A resolver's stator must be turned by hand until its zero is right, then held at that angle for years on a vibrating robot motor.

Interfaces, all about the shaft axis:
- Stator: a flange 52.4 mm across lies in a bore. Behind the flange its body is 48 mm across and carries on rearward for 11 mm.
- Housing hub: 72 mm across; its end face lies 0.2 mm below the flange's back.
- Three M3 threads in that face, 7.5 mm deep, on a 62 mm circle at 30°, 150° and 270°.
- Load: only the screws' own force; the resolver makes almost no torque.
- Dry, under a cover, warm.
- 6,000 a year.

A flat ring is enough, because the flange stands 0.2 mm above the hub: tightened screws press the ring onto the flange first. They pull 4.8 mm outside the flange's edge, so the ring dishes, and at about 0.9 kN a screw its rim closes the 0.2 mm and rests on the hub too. At 1 Nm an M3 pulls with about 1.7 kN. The flange still gets over half of the three screws' 5 kN, and 2.5 kN at a friction of 0.1 and a radius of 25 mm hold 6 Nm, far more than the resolver makes. Loosened, the screws let the stator turn under the ring.

The bore of 48.5 mm passes over the stator's body and still covers the flange by 1.9 mm all round. The outside is 72 mm, level with the hub.

It is stamped from 2.5 mm S355. That does not spread the three screws' force evenly: an even load would bow the ring by a few tenths of a millimetre between them, so it presses hardest beside each screw, much as separate claws would, and could tilt the stator. The screws are therefore tightened in turn, a little at a time. The ring's gain over claws is that it is one piece and cannot swing off the flange. An M3x8 screw then reaches 5.3 mm into the 7.5 mm thread. The holes are 3.4 mm. Piercing and blanking finish the shape, and zinc plating protects the cut edges.

CAD program (CadQuery, mm):

```python
"""Clamp ring."""

import cadquery as cq

CLAMP_D, CLAMP_BORE_D, CLAMP_T, CLAMP_CIRCLE_D, CLAMP_HOLE_D = 72, 48.5, 2.5, 62, 3.4
CLAMP_SCREWS = 3
CLAMP_TURN = 30

result = (
    cq.Workplane("XY")
    .circle(CLAMP_D / 2)
    .circle(CLAMP_BORE_D / 2)
    .extrude(CLAMP_T)
    .cut(
        cq.Workplane("XY")
        .polarArray(CLAMP_CIRCLE_D / 2, CLAMP_TURN, 360, CLAMP_SCREWS)
        .circle(CLAMP_HOLE_D / 2)
        .extrude(CLAMP_T)
    )
)
```
